A spindle's tool release stacks three air pistons in line, and each needs its own cylinder. This one serves the two lower stages. Zero is its front face, on the axis. The part ahead enters it with a spigot, 62.95 across and 2 high; the next cylinder, also 63 in bore, sits on it at 21.5 and needs centring. Its piston is 62.8 across and 6 thick, with an O-ring, and travels 10.5. Air at 6 bar acts behind the piston, and the space ahead of it must breathe. The next piston's rod, 15.9 across, slides through on the axis without losing air. Four M4 screws pass on a 37.5 radius at 45 degrees. The stack floats 1 mm along an 86 mm bore, which guides it, and cables up to 7 mm thick run down the ±x sides of that bore. Two go in each spindle: 600 a year.

The depth of the 63 mm bore is a sum: 2 for the spigot below, 10.5 of travel and 6 of piston make 18.5. That leaves 3 mm for the ceiling. The 2 mm spigot on top, which centres the next cylinder, stiffens it to 5. Counting only the 3, a clamped plate sees 0.75 × 0.6 × 31.5² / 3² = 50 MPa.

Outside it is a 69 mm square with corners rounded to 85.6. The corners run in the guide bore with 0.2 mm a side, and the flats leave 8.5 mm for the cables. The wall there is 3 mm, at 0.6 × 31.5 / 3 = 6 MPa.

The rod hole has a groove that squeezes an O-ring of 1.5 cord by 0.3. A slot across the front face, 6 wide and 3 high, stays open by 1 mm above the neighbour's spigot and lets the lower side breathe.

Milled 6061-T6 is hard anodised because seals rub on it at each tool change.

The model, in build123d:

```python
"""Liner."""

from math import cos, radians, sin
from build123d import *

def polar(r, angle):
    return r * cos(radians(angle)), r * sin(radians(angle))


def circle_of(r, count, start=0):
    return [polar(r, start + 360 * i / count) for i in range(count)]


CLEAR = {3: 3.4, 4: 4.5, 6: 6.6}
SEAL_DEPTH = 1.2
SEAL_WIDTH = 2
ROOM_D = 86
PLAY = 0.1
DRAW_STROKE = 8.5
BORE = 63
LINER_W = 69
LINER_D = ROOM_D - 0.4
LINER_SPIGOT = 2
CEILING = 3
PISTON_H = 6
RAM_D = 16
RAM_GAP = 1
FLOAT = 1
STROKE = FLOAT + RAM_GAP + DRAW_STROKE
BORE_H = LINER_SPIGOT + STROKE + PISTON_H
LINER_H = BORE_H + CEILING
LINER_SCREWS = circle_of(37.5, 4, 45)
VENT_W = 6
VENT_H = LINER_SPIGOT + 1
UP = (Align.CENTER, Align.CENTER, Align.MIN)


def section(outside, inside=()):
    """Half section of a round piece from its outside and inside, each as (diameter, height), rising."""
    inside = inside or [(0, outside[0][1]), (0, outside[-1][1])]
    with BuildSketch(Plane.XZ) as sketch:
        Polygon(*[(d / 2, z) for d, z in [*outside, *reversed(inside)]], align=None)
    return sketch.sketch


def outer(d, z0, z1, c=0.3):
    """A plain diameter with both ends chamfered."""
    return [(d - 2 * c, z0), (d, z0 + c), (d, z1 - c), (d - 2 * c, z1)]


def inner(d, z0, z1, c=0.3):
    """A plain bore with both mouths chamfered."""
    return [(d + 2 * c, z0), (d, z0 + c), (d, z1 - c), (d + 2 * c, z1)]


def groove(d0, d1, z, width):
    revolve(section([(max(d0, d1), z), (max(d0, d1), z + width)], [(min(d0, d1), z), (min(d0, d1), z + width)]), Axis.Z, mode=Mode.SUBTRACT)


def pockets(places, d, z0, z1):
    """Flat-bottomed holes between two heights."""
    with Locations(*[(x, y, min(z0, z1)) for x, y in places]):
        Cylinder(d / 2, abs(z1 - z0), align=UP, mode=Mode.SUBTRACT)


def mouth(d, depth, lead=0.5):
    """A blind bore from below, with its lead-in."""
    revolve(section([(d + 2 * lead, 0), (d, lead), (d, depth)]), Axis.Z, mode=Mode.SUBTRACT)


def liner_block(z0, z1):
    """Its round corners are guided; the wires pass its flats."""
    with BuildSketch(Plane.XY.offset(z0)) as outline:
        Circle(LINER_D / 2)
        Rectangle(LINER_W, LINER_W, mode=Mode.INTERSECT)
    return outline.sketch, z1 - z0


def liner_of(height):
    with BuildPart() as part:
        extrude(*liner_block(0, height))
        mouth(BORE, BORE_H)
        Box(VENT_W, LINER_D, VENT_H, align=UP, mode=Mode.SUBTRACT)
        pockets(LINER_SCREWS, CLEAR[4], 0, height)
    return part.part


def liner_spigot(z):
    revolve(section([(BORE - PLAY / 2, z), *outer(BORE - PLAY / 2, z, z + LINER_SPIGOT, 0.4)[2:]]), Axis.Z)


ROD_SEAL_H = (BORE_H + LINER_H + LINER_SPIGOT - SEAL_WIDTH) / 2

with BuildPart() as part:
    add(liner_of(LINER_H))
    liner_spigot(LINER_H)
    revolve(section(inner(RAM_D, BORE_H, LINER_H + LINER_SPIGOT, 0.5)), Axis.Z, mode=Mode.SUBTRACT)
    groove(RAM_D - 1, RAM_D - PLAY + 2 * SEAL_DEPTH, ROD_SEAL_H, SEAL_WIDTH)

result = part.part
```
